A variable vacuum capacitor needs a ring that holds its two terminals apart, 5 kV peak on the test bench and 3 kV at 13.56 MHz in service, and is part of the vacuum wall. It stands between two soft copper flares, 1.1 mm thick and 84.5 mm outside, whose flat faces lie at 0 and 24.5 mm height and begin at 73.75 mm diameter below and 75.75 mm above; a moving disc 60 mm across passes inside. The joints must stay tight through a 450 °C bake and at 125 °C in service, with 1 bar outside, the whole capacitor must come down to 20 pF, and 2,000 rings are needed a year.

The ring has to insulate, seal and add little capacitance. Alumina bears the brazing and the bake and has low loss at 13.56 MHz. It is pressed and fired, then ground on the ends so that both flares lie flat. The outside is glazed and the ends are metallised for the braze.

Over the 24.5 mm height the test voltage gives 5/24.5 = 0.2 kV/mm along the surface.

The ring is 85 mm outside and 74 mm inside. Its 0.25 mm chamfers bring the end faces to 84.5 mm, level with the flares, and keep the corners from chipping. The 5.5 mm wall gives a brazed land 4.4 mm wide at the upper flare and 5 mm at the lower. Strength doesn't set the wall: the atmosphere's 570 N on the upper land's 1,100 mm² is 0.5 MPa. A thicker wall would cost tuning range, as this one already adds about 0.00885 × 9.5 × 1,374/24.5 = 4.7 pF.

The part in build123d (millimetres):

```python
"""Insulator."""

from build123d import *

FLARE_D = 84.5
CERAMIC_D, CERAMIC_H = 85, 24.5
CERAMIC_BORE = 74
ON_BASE = (Align.CENTER, Align.CENTER, Align.MIN)


def boss(d, z0, z1, mode=Mode.ADD):
    """A cylinder on the axis of the part being built."""
    with Locations((0, 0, z0)):
        Cylinder(d / 2, z1 - z0, align=ON_BASE, mode=mode)


def bore(d, z0, z1):
    boss(d, z0, z1, Mode.SUBTRACT)


with BuildPart() as ring:
    boss(CERAMIC_D, 0, CERAMIC_H)
    bore(CERAMIC_BORE, 0, CERAMIC_H)
    chamfer(ring.edges().filter_by(GeomType.CIRCLE), (CERAMIC_D - FLARE_D) / 2)

result = ring.part
```
